- Lies under a boat's deck and takes the screws of a hatch frame, so that they do not pull on soft plastic.
- Datum: u lengthwise from the hatch's middle, v outward from the hull's flat side.
- M4 screws at (40, 145.5), (130, 140) and (199, 116). They reach 5.2 mm below the deck's underside.
- M3 screws at (85, 143.5) and (168, 136) hold the plate up before the hatch frame is fitted. They reach 5.5 mm below.
- The deck is 4.5 mm polyethylene. The hatch opening's edge runs about 6 to 7 mm inboard of the screws; packs and electronics pass it, so the plate may stand into it by 1 mm at most.
- The plate is put in through that opening, about 400 x 109 mm.
- The same pattern occurs mirrored at the hatch's other end. Two hatches a boat, 2,400 plates a year.
- Damp, salty air.

Thread length sets the thickness. The screws reach 5.2 and 5.5 below the deck, so a 6 mm plate gives them nearly its full depth and none sticks out. It is also stiff enough to spread their pull between screws some 90 apart.

The plate is a band 14.5 wide that follows the hatch's edge, with the screws along its middle. It stands 0.5 into the opening, within the 1 allowed. It covers one quarter of the hatch's surround, about 199 x 59, so it drops through the opening easily and can be turned into place by hand.

Being flat and tapped right through, it can be turned over. One part therefore serves both ends of the hatch and both hulls.

It is laser cut from 5052 sheet, which stands salty air without a coating, and then tapped: three M4 and two M3.

The part in FreeCAD (millimetres):

```python
"""Outer backing plate."""

import math
import FreeCAD as App
import Part
from FreeCAD import Vector

BEAM = 170
HATCH_CORNER = 45
CORNER_U, CORNER_V, END_R, BOW_R = 174, (51, 107), 85, 1355  # centres of the corners and the arcs between them
FLANGE_IN = 24
BACKING_T = 6
BACKING_IN = 10
BASE_SCREWS = [(k * u, v) for k in (-1, 1) for u, v in ((40, 23), (130, 23), (199, 42), (199, 116), (130, 140), (40, 145.5))]
PLATE_SCREWS = [(k * u, v) for k in (-1, 1) for u, v in ((85, 23), (168, 23), (168, 136), (85, 143.5))]  # hold the backing plates up
LID_V = 79
HARNESS_SCREWS = [(62, 23), (150, 23)]


def hatch_outline(inset=0):
    """Straight along the flat face, bowed with the deck's outer edge."""
    near, far = CORNER_V
    end_rise = END_R - math.sqrt(END_R**2 - ((far - near) / 2) ** 2)
    bow_rise = BOW_R - math.sqrt(BOW_R**2 - CORNER_U**2)
    a, b = Vector(-CORNER_U, near, 0), Vector(CORNER_U, near, 0)
    c, d = Vector(CORNER_U, far, 0), Vector(-CORNER_U, far, 0)
    mid = (near + far) / 2
    wire = Part.Wire([
        Part.LineSegment(a, b).toShape(),
        Part.Arc(b, Vector(CORNER_U + end_rise, mid, 0), c).toShape(),
        Part.Arc(c, Vector(0, far + bow_rise, 0), d).toShape(),
        Part.Arc(d, Vector(-CORNER_U - end_rise, mid, 0), a).toShape(),
    ])
    return Part.Face(wire).makeOffset2D(HATCH_CORNER - inset)


def hatch_band(outer, inner):
    return hatch_outline(outer).cut(hatch_outline(inner))


def backing_outline(k):
    """A quarter of a frame, so that it goes in through the opening: k is -1 along the flat face, 1 along the outer edge."""
    quarter = Part.makePlane(2 * CORNER_U, BEAM, Vector(15, LID_V + k * (BEAM / 2 + 15) - BEAM / 2, 0))
    return hatch_band(BACKING_IN, FLANGE_IN + 0.5).common(quarter)


def backing_holes(k):
    """Place and size of each tapped hole."""
    return [((u, v), d) for screws, d in ((BASE_SCREWS + HARNESS_SCREWS, 4), (PLATE_SCREWS, 3)) for u, v in screws if u > 0 and k * (v - LID_V) > 0]


k = 1

plate = backing_outline(k).extrude(Vector(0, 0, BACKING_T))
holes = [Part.makeCylinder(d / 2, BACKING_T + 2, Vector(u, v, -1)) for (u, v), d in backing_holes(k)]

result = plate.cut(holes)
Part.show(result)
```
